At the tip of each quadcopter arm a motor has to be held level on the end of a tube. All positions are from the rotor axis, which crosses the tube's axis at right angles.

- Tube: carbon, 16 mm outside, 14 mm inside. It ends 21 mm from the rotor axis and has a vertical 2.4 mm cross hole at 45 mm.
- Motor: M3 screws from below on circles of 16 and 19 mm, at 45 degrees to the arm. The shaft end needs a 10 mm hole.
- Three 4 mm motor leads go into the tube.
- Thrust is 20 N upward, with 0.2 N·m of torque about the rotor axis.
- The mount is set level by hand, must not roll over or slide off if its grip relaxes, and comes off with hex keys.
- Low mass, since it sits far out. Outdoor use; 12,000 a year.

Clamp and motor seat are one moulding in PA6-GF30, parted through the tube's axis, with one slide for the seat and slits.

The tube goes 28.5 mm deep to a shoulder. Four M3 screws, in brass inserts below, close the slit sleeve. A dog-point screw from underneath enters the tube's cross hole as a second catch, and a pin from above helps to set the face level.

The motor sits on a 2.4 mm web with a 1.6 mm rim that reaches 2 mm below the tube's axis, deepening to 4.5 mm at the heel, where the bending grows. At the window near the heel, 20 × 9 = 180 N·mm on about 26 mm³ gives 7 MPa.

Four slots take screws on circles from 16 to 20 mm. Windows between them save mass. The leads drop through a slot 5.2 mm long or go straight into the tube's open mouth.

CAD program (build123d, mm):

```python
"""Motor mount."""

from math import cos, radians, sin, tan
from build123d import *

ROTOR_R = 250
TUBE_BORE = 14
SEAT_D = 16.1  # the tube slides into the sleeve
ARM_L, ARM_START = 160, 69
DRAFT, FINE_DRAFT, SHUT_DRAFT = 1, 0.6, 3
SIDES = (1, -1)
THREAD_D = 3
TAP_DRILL = 2.5
CLEAR_D = 3.4
INSERT_D = 4
CORNER_R = 1
SLIT_W = 0.9  # at its closed end; it widens by its draft
SLEEVE_R, BAND_R, BAND_L = 9.8, 10.1, 7.5
EAR_Y, EAR_OUT, EAR_W, EAR_TOP, EAR_R, EDGE_R = 12, 16.3, 7.8, 4.7, 3, 0.5
LEDGE_Y, LEDGE_BLEND = 10.4, 0.9
EAR_BLEND, BLEND_Y, BLEND_ANGLE, BLEND_INSET, SPOT_D = 1.5, 9.8, 42, 0.7, 5.9  # the blend from ears to sleeve, and its relief for a screw head
LOCK_BOSS_D, LOCK_BOSS_TOP = 6, 10.8
LEAD_IN = 0.4
MOUNT_START, MOUNT_MOUTH = -49.5, -19
TUBE_STOP = ARM_START + ARM_L - ROTOR_R  # a shoulder in the sleeve
MOUNT_EARS = (-45, -29.5)
MOUNT_SLIT_END = -23.5
RIDGE_W, RIDGE_TOP, RIDGE_H, RIDGE_SLOPE = 8, 10.3, 4, 52
PADDLE_R, PADDLE_CORNER = 17, 60  # nose radius, and the angle at which the flanks meet it
PADDLE_TOP, PADDLE_UNDER, CHEEK_UNDER = 4, -2, -4.5
CHEEK_RAMP = (-14, -9)
CHEEK_START, CHEEK_Y, HEEL_Y = -23, 8.5, 10
WEB_T, RIM_T = 2.4, 1.6
SHAFT_HOLE_D = 10
MOTOR_PITCH, MOTOR_SLOT_W = (16, 20), 3.4  # takes the 16 x 19 M3 pattern of 22-series outrunners
CABLE_SLOT_L, MOUTH_D, MOUTH_BLEND = 5.2, 13.6, 3
SPOKE_W = 1.2
NOSE_WINDOW_R, SIDE_WINDOW_R, WINDOW_CORNER_R = 15, 10.8, 1.7
HEEL_WINDOW_X, HEEL_WINDOW = -10, (3.8, 8.6)
HOLLOW_START = -15  # the hollow under the web opens into the cable slot
FROM_BASE, FROM_TOP = (Align.CENTER, Align.CENTER, Align.MIN), (Align.CENTER, Align.CENTER, Align.MAX)


def both_sides(half):
    """An outline from its half on the +y side."""
    return [*half, *((x, -y) for x, y in reversed(half))]


def ear_screws(ears):
    return [(x, s * EAR_Y) for x in ears for s in SIDES]


def tube_seat(stop, mouth, d, past=1):
    """The room of a tube along X from x = stop, with a lead-in where it enters at x = mouth; it runs on past the mouth."""
    out, r = (1 if mouth > stop else -1), d / 2
    with BuildPart() as seat:
        with BuildSketch():
            Polygon((stop, 0), (mouth + out * past, 0), (mouth + out * past, r + LEAD_IN), (mouth, r + LEAD_IN),
                    (mouth - out * LEAD_IN, r), (stop, r), align=None)
        revolve(axis=Axis.X)
    return seat.part


def ear_bar(places, width, corner_r, base=0):
    """Clamp ears on both sides of a tube along X, with a ledge from one pair to the next."""
    with BuildPart() as bar:
        with BuildSketch(Plane.XY.offset(base)) as plan:
            with Locations(*((x, 0) for x in places)):
                RectangleRounded(width, 2 * EAR_OUT, corner_r)
            if len(places) > 1:
                with Locations((sum(places) / 2, 0)):
                    Rectangle(places[1] - places[0], 2 * LEDGE_Y)
                fillet(plan.vertices().filter_by_position(Axis.Y, -EAR_Y, EAR_Y), LEDGE_BLEND)
        extrude(amount=EAR_TOP - base)
        draft(bar.faces() - bar.faces().filter_by(Plane.XY), Plane.XY.offset(base), DRAFT)
        fillet(bar.edges().group_by(Axis.Z)[-1], EDGE_R)
        # a blend carries the ears into the sleeve; it is cut back for the screw heads
        with BuildSketch(Plane.YZ.offset(places[0] - width / 2 + BLEND_INSET)):
            with BuildLine():
                toe = CenterArc((BLEND_Y, EAR_TOP + EAR_BLEND), EAR_BLEND, -90, -BLEND_ANGLE)
                heel = toe @ 1 + (toe % 1) * 2 * EAR_BLEND
                Polyline(toe @ 1, heel, (0, heel.Y), (0, EAR_TOP - 1), (BLEND_Y, EAR_TOP - 1), toe @ 0)
            make_face()
            mirror(about=Plane.YZ)
        extrude(amount=places[-1] - places[0] + width - 2 * BLEND_INSET)
        with Locations(*((x, y, EAR_TOP) for x, y in ear_screws(places))):
            Cylinder(SPOT_D / 2, EAR_TOP, align=FROM_BASE, mode=Mode.SUBTRACT)
    return bar.part


def half_sleeve(start, end, ears, band_at, lock_x, end_draft, hole_d, ridge=False):
    """The outside of a tube clamp on one side of the parting."""
    with BuildPart() as half:
        with BuildSketch():
            with Locations((start, 0)):
                Rectangle(end - start, SLEEVE_R, align=Align.MIN)
            with Locations((band_at, 0)):
                Rectangle(BAND_L, BAND_R, align=Align.MIN)
        revolve(axis=Axis.X)
        if ridge:
            with BuildSketch(Plane.YZ.offset(start)), Locations((0, RIDGE_TOP)):
                Trapezoid(RIDGE_W + 2 * RIDGE_H / tan(radians(RIDGE_SLOPE)), RIDGE_H, RIDGE_SLOPE, align=(Align.CENTER, Align.MAX))
            extrude(amount=end - start)
        with BuildSketch(), Locations(((start + end) / 2, 0)):
            Rectangle(end - start, 2 * EAR_OUT)
        extrude(amount=LOCK_BOSS_TOP, taper=end_draft, mode=Mode.INTERSECT)
        if not ridge:
            with BuildSketch(Plane.XY.offset(LOCK_BOSS_TOP)), Locations((lock_x, 0)):
                Circle(LOCK_BOSS_D / 2)
            extrude(amount=-EAR_TOP, taper=-SHUT_DRAFT)
        add(ear_bar(ears, EAR_W, EAR_R))
        with Locations(*ear_screws(ears)):
            Hole(hole_d / 2, EAR_TOP)
    return half.part


def sleeve(start, end, ears, band_at, lock_x, tapped, end_draft=DRAFT, ridge=False):
    """A tube clamp along X, still without its bore and slits; its inserts and its lock screw lie underneath."""
    with BuildPart() as clamp:
        add(half_sleeve(start, end, ears, band_at, lock_x, end_draft, CLEAR_D, ridge))
        add(half_sleeve(start, end, ears, band_at, lock_x, end_draft, INSERT_D), rotation=(180, 0, 0))
        with Locations((lock_x, 0)):
            Hole(TAP_DRILL / 2, 2 * LOCK_BOSS_TOP)
            if tapped:
                Cylinder(THREAD_D / 2, LOCK_BOSS_TOP, align=FROM_TOP, mode=Mode.SUBTRACT)
    return clamp.part


def slits(closed_end, open_end, reach=EAR_OUT + 1):
    """Both slits of a sleeve, round at their closed end."""
    way, length = (1 if open_end > closed_end else -1), abs(open_end - closed_end)
    with BuildPart() as cut:
        with BuildSketch(Plane.XZ) as profile:
            Polygon(*both_sides([(closed_end, SLIT_W / 2), (open_end, SLIT_W / 2 + length * tan(radians(FINE_DRAFT)))])[::-way], align=None)
            fillet(profile.vertices().group_by(Axis.X)[0 if way > 0 else -1], LEAD_IN)
        extrude(amount=reach, both=True)
    return cut.part


def mount_seat(past=1):
    return tube_seat(TUBE_STOP, MOUNT_START, SEAT_D, past)


def mount_mouth():
    """The way of the motor leads into the tube."""
    with BuildPart() as mouth:
        with BuildSketch(Plane.YZ.offset(TUBE_STOP - 1)):
            Circle(MOUTH_D / 2)
        extrude(amount=MOUNT_MOUTH - TUBE_STOP + 2)
    return mouth.part


def paddle_outline():
    corner = (PADDLE_R * cos(radians(PADDLE_CORNER)), PADDLE_R * sin(radians(PADDLE_CORNER)))
    with BuildSketch() as outline:
        with BuildLine():
            flanks = both_sides([corner, (MOUNT_MOUTH, HEEL_Y), (CHEEK_START, CHEEK_Y)])
            Polyline(*flanks)
            ThreePointArc(flanks[0], (PADDLE_R, 0), flanks[-1])
        make_face()
        fillet(outline.vertices().group_by(Axis.X)[-1], 2 * CORNER_R)
    return outline.sketch


def paddle_hollow():
    """The room under the paddle's web, inside its rim."""
    with BuildPart() as hollow:
        with BuildSketch(Plane.XY.offset(PADDLE_TOP - WEB_T)):
            add(paddle_outline())
            offset(amount=-RIM_T)
            with Locations((HOLLOW_START, 0)):
                Rectangle(4 * PADDLE_R, 4 * PADDLE_R, align=(Align.MIN, Align.CENTER), mode=Mode.INTERSECT)
        extrude(amount=2 * CHEEK_UNDER, taper=-DRAFT)
    return hollow.part


def paddle_windows():
    """Shaft hole, motor screw slots and the lightening windows between them."""
    slot_r, slot_l = sum(MOTOR_PITCH) / 4, (MOTOR_PITCH[1] - MOTOR_PITCH[0]) / 2
    with BuildSketch() as windows:
        Circle(NOSE_WINDOW_R)
        Polygon((0, 0), (PADDLE_R, -PADDLE_R), (PADDLE_R, PADDLE_R), align=None, mode=Mode.INTERSECT)
        Circle(SIDE_WINDOW_R)
        Polygon((0, 0), (-PADDLE_R, PADDLE_R), (-PADDLE_R, -PADDLE_R), align=None, mode=Mode.SUBTRACT)
        Circle(SHAFT_HOLE_D / 2 + SPOKE_W, mode=Mode.SUBTRACT)
        with PolarLocations(PADDLE_R / 2, 4, start_angle=45):
            Rectangle(PADDLE_R, MOTOR_SLOT_W + 2 * SPOKE_W, mode=Mode.SUBTRACT)
        fillet(windows.vertices(), WINDOW_CORNER_R)
        with Locations((HEEL_WINDOW_X, 0)):
            RectangleRounded(*HEEL_WINDOW, WINDOW_CORNER_R)
        Circle(SHAFT_HOLE_D / 2)
        with PolarLocations(slot_r, 4, start_angle=45):
            SlotCenterToCenter(slot_l, MOTOR_SLOT_W)
    return windows.sketch


def mouth_blend():
    """The sleeve's wall runs out into the paddle on both sides of the mouth."""
    heel, toe = (MOUNT_MOUTH - 1, PADDLE_TOP + MOUTH_BLEND + 1), (MOUNT_MOUTH + MOUTH_BLEND, PADDLE_TOP)
    with BuildPart() as blend:
        with BuildSketch(Plane.XZ):
            with BuildLine():
                RadiusArc(heel, toe, -2 * MOUTH_BLEND)
                Polyline(toe, (toe[0], PADDLE_TOP - 1), (heel[0], PADDLE_TOP - 1), heel)
            make_face()
        extrude(amount=SLEEVE_R, both=True)
        with Locations((MOUNT_MOUTH, 0)):
            Cylinder(SLEEVE_R, 4 * MOUTH_BLEND, rotation=(90, 90, 0), mode=Mode.INTERSECT)
    return blend.part


tapped = True

with BuildPart() as mount:
    # paddle, drafted both ways from the parting, with deeper cheeks at its heel
    with BuildSketch() as plan:
        add(paddle_outline())
    extrude(amount=PADDLE_TOP, taper=DRAFT)
    extrude(plan.sketch, amount=CHEEK_UNDER, taper=DRAFT)
    with BuildSketch(Plane.XZ):
        Polygon((CHEEK_RAMP[0], CHEEK_UNDER), (2 * PADDLE_R, CHEEK_UNDER), (2 * PADDLE_R, PADDLE_UNDER),
                (CHEEK_RAMP[1], PADDLE_UNDER), align=None)
    extrude(amount=PADDLE_R, both=True, mode=Mode.SUBTRACT)
    add(paddle_hollow(), mode=Mode.SUBTRACT)
    extrude(paddle_windows(), amount=PADDLE_TOP, mode=Mode.SUBTRACT)
    # the sleeve is slit to just beyond its ears; the tube stops at a shoulder
    add(sleeve(MOUNT_START, MOUNT_MOUTH, MOUNT_EARS, MOUNT_START, MOUNT_EARS[0], tapped, SHUT_DRAFT, ridge=True))
    add(mouth_blend())
    add(mount_seat(), mode=Mode.SUBTRACT)
    add(mount_mouth(), mode=Mode.SUBTRACT)
    add(slits(MOUNT_SLIT_END, MOUNT_START - 1), mode=Mode.SUBTRACT)
    # way for the motor leads
    with BuildSketch() as slot, Locations((MOUNT_MOUTH, 0)):
        Rectangle(CABLE_SLOT_L, TUBE_BORE, align=(Align.MIN, Align.CENTER))
    for side in SIDES:
        extrude(slot.sketch, amount=side * RIDGE_TOP, taper=-SHUT_DRAFT, mode=Mode.SUBTRACT)

result = mount.part
```
